- Datum: x forward from the base's rear end, y from the middle, z from the floor.
- Job: cover the mast of a patient lift at front and sides, and come off for service with the cables in place.
- Mast: 246.4 wide, front edges at x = 198. M4 threads in both flanks at (x, z) = (173, 1,245), (173, 1,228), (109, 360), (168, 360), (127, 1,269).
- Base top at z = 175. A box stands at each side from y = 126. Cables cross at z = 305, x = 50 and 168, in 30 mm bushes.
- Rear panel follows (7, 175), (7, 1,005), (72, 1,220), (72, 1,277). It is screwed to two angles, 20 x 20 x 1.5 and 800 long, welded inside the shell along its rear edges. A cap closes the top at 1,278.5.
- Carriage, 76 wide, passes out in front and rises to z = 1,147. Keep 25 mm above it for a finger. Under it an 11 mm leg loom leaves at each side, out to y = 43.
- A cover strip, 52 wide and 2 thick, stands behind the slot and against the front wall, with M4 nuts at y = 0, z = 1,215 and 1,240.
- Right flank: hand-control holster, M4 at (110, 951) and (110, 991), a cord grip for an 8 x 7.3 hole at (136, 1,209), and an M4 screw with a lock nut at (50, 972).
- 100 a year.

The cover carries no load but must slide down over the mast, so I make it one U of 1.5 mm DC01. It is laser-cut with every opening, bent twice on the brake, and powder coated once the rear panel's two angles are welded in. It is 250 mm wide outside, which leaves 0.3 mm to the mast at each side and 1 mm to the boxes.

The front slot is 90 mm wide: 7 mm beside the carriage each way, and 2 mm beside the looms. It ends at 1,174, so 26 mm stays above the carriage at the top of its travel. The wall above the slot ties the two sides together.

Behind each box the flank is cut away 154 mm wide, up to 324 and open to the foot. The cable bushes reach 320, so the shell lifts off over them with these cables in place. The rear edges follow the panel's slope.

The model, in OpenSCAD:

```openscad
// Column shell.

$fn = 96;

SHEET = 1.5;    // covers
SHEET_R = 1.5;  // and their inside bend radius
CLEAR = 4.5;    // M4
BASE_TOP = 175;
COLUMN_REAR = 7;
COLUMN_FRONT = 205;
COLUMN_W = 250;
COLUMN_TOP = 1280;
SLOPE_FOOT = 1005;
SLOPE_TOP = 1220;
HEAD_REAR = 72;
SLOT_W = 90;
SLOT_TOP = 1174;
STRIP_SCREWS = [1215, 1240];
SHELL_FOOT_Z = 360;  // the lower screws are reached from inside the boxes
SHELL_SCREWS = [[173, 1245], [173, 1228], [109, SHELL_FOOT_Z], [168, SHELL_FOOT_Z]];
CAP_SCREW = [127, 1269];
SIDE_SCREW = [50, 972];
LEAD_HOLE = [136, 1209];  // for a strain relief bushing
LEAD_HOLE_D = 8;
LEAD_HOLE_FLATS = 7.3;
HOLSTER_X = 102;
HOLSTER_Z = 931;
HOLSTER_SCREWS = [for (z = [20, 60]) [HOLSTER_X + 8, HOLSTER_Z + z]];
ARCH_W = 154;
ARCH_TOP = 324;
BOX_X = 109;

SPINE_TAPS = concat(SHELL_SCREWS, [CAP_SCREW]);

top = COLUMN_TOP - 2 * SHEET;
eps = 0.1;

// The section of the bent sheet, open at the rear.
module strip() {
    bend = SHEET + SHEET_R;
    intersection() {
        difference() {
            offset(r = bend) bend_centres(bend);
            offset(r = SHEET_R) bend_centres(bend);
        }
        translate([COLUMN_REAR, -COLUMN_W])
            square([COLUMN_FRONT, 2 * COLUMN_W]);
    }
}

// Reaches past the rear, so that only the front corners stay round.
module bend_centres(bend) {
    translate([COLUMN_REAR - 10, -COLUMN_W / 2 + bend])
        square([COLUMN_FRONT - bend - COLUMN_REAR + 10, COLUMN_W - 2 * bend]);
}

// A rounded rectangle, centred in x, with its upper side at y = 0.
module rounded_below(width, height, r) {
    translate([-width / 2 + r, -height + r])
        offset(r = r)
            square([width - 2 * r, height - 2 * r]);
}

module screw_holes(places) {
    for (p = places)
        translate(p) circle(d = CLEAR);
}

module lead_hole() {
    intersection() {
        circle(d = LEAD_HOLE_D);
        square([LEAD_HOLE_D + 1, LEAD_HOLE_FLATS], center = true);
    }
}

difference() {
    translate([0, 0, BASE_TOP])
        linear_extrude(top - BASE_TOP)
            strip();

    // both sides: sloping rear, spine screws and arch
    rotate([90, 0, 0])
        linear_extrude(2 * COLUMN_W, center = true) {
            polygon([
                [COLUMN_REAR - 1, SLOPE_FOOT],
                [COLUMN_REAR, SLOPE_FOOT],
                [HEAD_REAR, SLOPE_TOP],
                [HEAD_REAR, top + 1],
                [COLUMN_REAR - 1, top + 1]
            ]);
            screw_holes(SPINE_TAPS);
            translate([BOX_X, ARCH_TOP])
                rounded_below(ARCH_W, ARCH_TOP, 10);
        }

    // the -y side only: holster, side screw and lead
    rotate([90, 0, 0])
        linear_extrude(COLUMN_W) {
            screw_holes(concat(HOLSTER_SCREWS, [SIDE_SCREW]));
            translate(LEAD_HOLE) lead_hole();
        }

    // front: slot and strip screws
    translate([COLUMN_FRONT - SHEET - eps, 0, 0])
        rotate([90, 0, 90])
            linear_extrude(SHEET + 2 * eps) {
                translate([0, SLOT_TOP])
                    rounded_below(SLOT_W, SLOT_TOP, 3);
                screw_holes([for (z = STRIP_SCREWS) [0, z]]);
            }
}
```
